Six identical push buttons are spread over the face of a toy gamepad, each above a board switch whose 3.5 mm button has its top at z = 4.0, on the key's axis, and gives way by 0.25 mm at 1.6 N. The openings are 6.9 mm across, and the face's inside is at z = 10. Its outside is at 12.6 for two of the keys and at 11.5 for the other four, and the same key must serve both. Around two of them, flanges of other keys begin 4.6 mm from the axis at the same depth. The keys go in from behind before the board does, and must then stay in. Yearly need: 600,000.

One key has to stand proud of two face heights, so its crown is at z = 14.2: 1.6 mm above the higher face and 2.7 mm above the lower. The 2 mm rounding at the top suits a thumb that slides across.

I mould it in ABS as a cap. The body is 6.4 to 6.5 mm across, which leaves 0.2 mm or a little more all round in the opening. A flange of 7.9 mm and 1 mm thick keeps it behind the face. With 3.95 mm radius it clears the neighbours' flanges by 0.65 mm. Its top is at z = 9.6, so the key has 0.4 mm of free height and can't hold the switch down.

A solid key this thick would sink at the crown. It is therefore hollow from below, with a wall of about 1 mm and a roof of 1.5 mm. From the roof a 2 mm stem runs down the axis to z = 4.0, where it rests on the switch's button.

CAD program (CadQuery, mm):

```python
"""Round key."""

import math
import cadquery as cq

TX_WALL = 2
TX_FACE = 12
KEY_D = 6.5
KEY_TOP = 13.8
KEY_T = 1
KEY_FLANGE = 0.7
KEY_STEM = 2
KEY_SEAT = TX_FACE - TX_WALL - 0.4  # a key floats behind the face, so that it never holds its switch down
TACT_H = 9.5
TX_BOARD_Z = -5.5


def post(d, free, root, draft=0.6):
    """A boss or core pin, d across at its free end, widening toward its root."""
    height = abs(root - free)
    return cq.Workplane(
        obj=cq.Solid.makeCone(
            d / 2,
            d / 2 + height * math.tan(math.radians(draft)),
            height,
            cq.Vector(0, 0, free),
            cq.Vector(0, 0, math.copysign(1, root - free)),
        )
    )


d = KEY_D
top = KEY_TOP + 0.4
crown = 2

flange = (
    cq.Workplane("XY", origin=(0, 0, KEY_SEAT - KEY_T))
    .circle(d / 2 + KEY_FLANGE)
    .extrude(KEY_T)
)

result = (
    post(d - 0.1, top, KEY_SEAT)
    .faces(">Z")
    .edges()
    .fillet(crown)
    .union(flange)
    .cut(post(d - 2 * KEY_T - 0.2, top - 1.5, KEY_SEAT - KEY_T))
    .union(post(KEY_STEM, TX_BOARD_Z + TACT_H, top - 1))
)
```
